- Shields a sensing electrode from the metal arm inside a robot's elbow shell; driven at the electrode's voltage.
- Bonded on 1 mm foam over the electrode: flat out to 65 mm from the bend's axis, then curving towards the seam on a radius of 59.3. The wall curves along the bend too.
- Electrode: four fingers, 4.5 wide, at ±9.5° and ±28.5° about that axis. The inner two start at radius 34, the outer two at 57.75. All run out over the curve for 82.6°. An arc at radius 60 joins them.
- Screw bosses, Ø10.2, stand between the fingers at the seam, which lies at 90° of the curve. Stay 5 mm off the seam.
- The lead's screen joins this layer; its core goes through to the arc at 0°.
- 100 pieces a year.

Where the surface is flat, the guard can be one closed sheet, and it is: a fan that fills the space between the fingers, so no arm metal shows through to the electrode there.

Past 65 mm the wall curves two ways and a closed sheet would wrinkle. The guard splits into four fingers, which also leaves the screw bosses free. Each is 9.5 mm wide, 2.5 mm more than the electrode on either side, and wraps 85°. That covers the electrode's tips by 2.5 mm and stops about 5 mm from the seam.

Fleece plated with metal, 0.5 mm thick, takes the bend without creasing. It is laser-cut flat and then rolled. A 4 mm square window at radius 60 lets the lead's core reach the arc, and the screen is bonded beside it.

The rim is thinnest outside the arc, about 1.7 mm.

The model, in OpenSCAD:

```openscad
// Root guard.

$fn = 360;

WALL = 2.5;
ROOT_R = 63;
ROOT_BEND = 66;
ROOT_STEP = 19;
FOIL = 0.2;
INSULATOR = 1;
FLEECE = 0.5;
STRIP = 4.5;
WINDOW = 4;
eps = 0.01;

root_bend = ROOT_BEND - 0.4 * WALL;

depth = FOIL + INSULATOR;  // from the shell's wall
thick = FLEECE;

FAN_FINGERS = [for (k = [0:3]) (k - 1.5) * ROOT_STEP];
FAN_BRIDGE = 60;
FAN_SPOKE = 34;
FAN_WRAP = 85;
FAN_RIM = 2.5;

finger_width = STRIP + 2 * FAN_RIM;
finger_radius = ROOT_R - WALL - depth;

half = finger_width / 2;
foot = root_bend - 1;
outer_start = FAN_BRIDGE - half;
inner_start = FAN_SPOKE + STRIP / 2 - half;
starts = [outer_start, inner_start, inner_start, outer_start];

function corner(k, x, side) =
    let (a = FAN_FINGERS[k], y = side * half)
    [x * cos(a) - y * sin(a), x * sin(a) + y * cos(a)];

module fan_face(reach) {
    difference() {
        polygon(concat(
            [for (k = [0:3], side = [-1, 1]) corner(k, foot, side)],
            [for (c = [[3, 1], [2, 1], [2, -1], [1, 1], [1, -1], [0, -1]])
                corner(c[0], starts[c[0]], c[1])]
        ));
        translate([FAN_BRIDGE, 0])
            square(WINDOW, center = true);
    }
    for (k = [0:3])
        rotate(FAN_FINGERS[k])
            translate([starts[k], -half])
                square([reach - starts[k], finger_width]);
}

module finger_curl() {
    translate([root_bend, 0, finger_radius])
        rotate([90, 0, 0])
            rotate([0, 0, -90])
                rotate_extrude(angle = FAN_WRAP)
                    translate([finger_radius - thick, -half])
                        square([thick, finger_width]);
}

union() {
    linear_extrude(thick)
        fan_face(root_bend + eps);
    for (a = FAN_FINGERS)
        rotate([0, 0, a])
            finger_curl();
}
```
